- The fixed mark against which an operator reads a handwheel's dial.
- Datum: the handwheel's axis, and the end face of the bracket that carries it; forward is toward the operator.
- Seat: a flat on the bracket, 21 from the axis, at least 18 wide, reaching back 32 from the end face. It can take M4 screws.
- Dial: 148 across, its rear edge 26.5 in front of the end face. The lines start at that edge.
- In the way: the wheel's hub, of radius 17.5 for its first 13 mm in front of the end face and about 20 beyond; and the spokes, which start 21 in front.
- Behind it: the flat is on top of the bracket, and the saddle comes forward over it. At the end of that travel the saddle's rubber apron reaches 9.5 in front of the end face, from 42 above the axis upward, and the steel strip that clamps it 11.5, from 55 to 71 above the axis.
- No load, but sleeves and rags brush against it.
- It must point at one line out of 200 and never rub on the dial. 300 a year.

The pointer has to climb from radius 21 to 74 in the narrow space between the saddle's apron and the spokes. A cranked strip does this with two bends. It lies on the flat, runs forward to 8 in front of the end face, and climbs steeply to the dial's height before it reaches the spokes. With the saddle right forward, it clears the apron by 0.8 and the apron's strip by 1.2.

Its last 6.5 mm lie parallel to the axis, with the upper face level with the dial's surface, so reading from an angle causes little error. It stops 0.5 short of the dial's edge and tapers to a tip 1 wide, which picks out a single line. One degree of error in the lower bend moves the tip 0.9 along the axis, more than that gap, and the screw holes give only 0.25 of play. So the fitter bends each pointer to a 0.5 feeler gauge, and turns the dial once round to see that it runs free.

The strip is C45, 1.5 thick and 11 wide, stiff enough to spring back when brushed. As this steel bends less willingly than mild sheet, the inside radius is 2.4. Two 4.5 holes, 9 apart, take M4 screws and keep it from turning. It is laser cut, bent and zinc plated.

The model, in CadQuery:

```python
"""Cross pointer.

The origin lies on the bracket's flat, midway between the screws: 21 from the
handwheel's axis and 21 behind the end face. +X is forward, +Z away from the axis.
"""

import math

import cadquery as cq

CLEAR = {3: 3.4, 4: 4.5, 5: 5.5, 6: 6.6, 8: 9, 10: 11, 12: 13.5}
RIM_Z = 37
CROSS_WHEEL = (148, 21, 19)
POINTER_W, POINTER_T, POINTER_TIP, POINTER_GAP = 11, 1.5, 8.5, 0.5
POINTER_HOLES, POINTER_HEEL = (-4.5, 4.5), -9
CROSS_POINTER_R = 21
CROSS_POINTER_Z = -21

knee = 29
dial = RIM_Z - CROSS_WHEEL[1] / 2 - CROSS_POINTER_Z
height = CROSS_WHEEL[0] / 2 - CROSS_POINTER_R

end, half, level = dial - POINTER_GAP, POINTER_W / 2, height - POINTER_T
bend = 1.6 * POINTER_T  # inside radius
rise = end - POINTER_TIP  # where the slope meets the tip
shift = POINTER_T * math.tan(math.atan2(level, rise - knee) / 2)

# corners of the two bends, as (x, y, z)
inside = [(knee - shift, 0, POINTER_T), (rise, 0, level)]
outside = [(knee, 0, 0), (rise - shift, 0, height)]

pointer = (
    cq.Workplane("XZ")
    .polyline(
        [
            (POINTER_HEEL, 0),
            (knee, 0),
            (rise, level),
            (end, level),
            (end, height),
            (rise - shift, height),
            (knee - shift, POINTER_T),
            (POINTER_HEEL, POINTER_T),
        ]
    )
    .close()
    .extrude(half, both=True)
)
for corners, radius in ((inside, bend), (outside, bend + POINTER_T)):
    for corner in corners:
        pointer = (
            pointer.edges("|Y")
            .edges(cq.selectors.NearestToPointSelector(corner))
            .fillet(radius)
        )

pointer = pointer.edges("|Z").edges(">X").chamfer(half - 0.5)
pointer = pointer.edges("|Z").edges("<X").fillet(2)
pointer = pointer.cut(
    cq.Workplane("XY")
    .pushPoints([(u, 0) for u in POINTER_HOLES])
    .circle(CLEAR[4] / 2)
    .extrude(POINTER_T)
)

result = pointer
```
